Behind a 1 mm steel panel sits a valve body with an M12 x 1 female thread, 14.5 mm deep. The bonnet goes in from the front through a 12.4 mm hole, clamps the body to the panel with 8 N m and centres it there.

It also guides the valve's stem, which is of hardened stainless steel with an M6 x 1 thread, turned by hand many times a day. The stem has a shoulder 7.9 mm in diameter, 15.5 mm behind the panel's rear face when the valve is shut. The bonnet must stop that shoulder after 2.5 mm of opening.

A label on the panel leaves a 20.5 mm circle free round the hole. The knob's underside comes to 5.3 mm from the panel's front. An O-ring further in keeps vapour away from this part. 800 a year, two to an oven.

The stem's thread decides the material: stainless on stainless would gall, while brass C360 runs well on it and turns quickly. No vapour reaches the part, so brass is safe here.

It is turned from 17 mm hexagon bar, 19.6 mm across corners, so it fits the label's circle. The head is 4 mm high and leaves 1.3 mm under the knob. A plain 12 mm collar, as long as the panel is thick, centres the valve in the 12.4 mm hole.

Behind the collar is a 2 mm thread relief, 10.6 mm in diameter, so the thread pulls up fully. With the stem's 6 mm hole through it, this is the weakest section: 8 N m gives about 3.3 kN over 60 mm², or 55 MPa. The end lies 13 mm behind the panel's rear face, where it meets the shoulder after 2.5 mm. The stem's thread runs through the whole 18 mm, which spreads its wear.

CAD program (CadQuery, mm):

```python
"""Bonnet."""

import math

import cadquery as cq

SKIN = 1
BONNET_AF = 17
BONNET_THREAD = 12
BONNET_ROOT = 10.6
BONNET_IN = 13
BONNET_HEAD = 4
STEM_THREAD = 6
RELIEF = 2


def hexagon(flats, z0, z1):
    corners = flats / math.cos(math.pi / 6)
    return cq.Workplane("XY", origin=(0, 0, z0)).polygon(6, corners).extrude(z1 - z0)


def turned(*steps):
    """A revolved profile of (diameter, z) steps."""
    points = [(0, steps[0][1]), *[(d / 2, z) for d, z in steps], (0, steps[-1][1])]
    return cq.Workplane("XZ").polyline(points).close().revolve(360, (0, 0), (0, 1))


bonnet = (
    hexagon(BONNET_AF, SKIN, SKIN + BONNET_HEAD)
    .union(turned((BONNET_THREAD, SKIN), (BONNET_THREAD, 0), (BONNET_ROOT, 0), (BONNET_ROOT, -RELIEF),
                  (BONNET_THREAD, -RELIEF), (BONNET_THREAD, 0.7 - BONNET_IN), (BONNET_ROOT, -BONNET_IN)))
    .faces(">Z").workplane(origin=(0, 0, 0))
    .hole(STEM_THREAD)
)

result = bonnet
```
